Three joints of a robot arm clamp a cast aluminium link to a drive flange with M10 screws, and friction carries the torque. The casting would yield under the bare screw heads, at about 200 N/mm². This part lies between heads and casting.

- Screws: 35 kN each, heads 16 mm across, on a 110 mm circle.
- Angles: one joint has ten screws, at every 30° except 0° and 180°; the other two have five, at 30°, 90°, 150°, 210° and 330°.
- Seat in the link: a flat floor between a 90 mm hole, which passes cables, and a 130 mm wall.
- It is put in by feel, deep inside the link, so one version for all joints is wanted.
- 1,800 a year; dry, closed space.

Under a bare head the pressure is 35,000 N on about 106 mm², or 330 N/mm². The casting can't take that, but S355 can. Through 3 mm of steel the force spreads to a circle of about 22 mm, trimmed by the ring's width of 18. That is some 250 mm², and the casting sees roughly 140 N/mm².

One ring replaces five or ten washers that could drop into the joint. It is 92 mm inside and 128 outside, so it drops between the hole and the wall of the seat with 1 mm to spare and leaves the cables' way open.

I give it twelve 11 mm holes, one every 30°. That covers both screw patterns, and the fitter can lay it in at any step and either way up. The spare holes cost a little laser time and leave 17 mm of steel between neighbours.

The ring is laser cut, tumbled to take off the burr that would dent the casting, and zinc plated.

CAD program (FreeCAD, mm):

```python
"""Clamp ring. Spreads the load of the link's screws over the casting."""

import math
import FreeCAD as App
import Part
from FreeCAD import Vector

CLAMP = dict(circle=110, screw=(10, 30), ring=(92, 128, 3))
CLEARANCE = {3: 3.4, 4: 4.5, 5: 5.5, 6: 6.6, 8: 9, 10: 11, 12: 13.5}


def polar(radius, angle):
    return radius * math.cos(math.radians(angle)), radius * math.sin(math.radians(angle))


def circle(d, count, z=0):
    return [Vector(*polar(d / 2, 360 * k / count), z) for k in range(count)]


def ring(bore, d, height):
    return Part.makeCylinder(d / 2, height).cut(
        Part.makeCylinder(bore / 2, height + 2, Vector(0, 0, -1)))


def drill(shape, d, depth, at):
    """Cuts through holes. Each hole runs down the -z of its place."""
    air = 0.2
    cutters = [
        Part.makeCylinder(d / 2, depth + 2 * air, place + Vector(0, 0, air), Vector(0, 0, -1))
        for place in at
    ]
    return shape.cut(Part.makeCompound(cutters))


CLAMP_RING_HOLES = circle(CLAMP["circle"], 12, CLAMP["ring"][2])

washer = ring(*CLAMP["ring"])
washer = drill(washer, CLEARANCE[CLAMP["screw"][0]], CLAMP["ring"][2], CLAMP_RING_HOLES)

result = washer
Part.show(result)
```
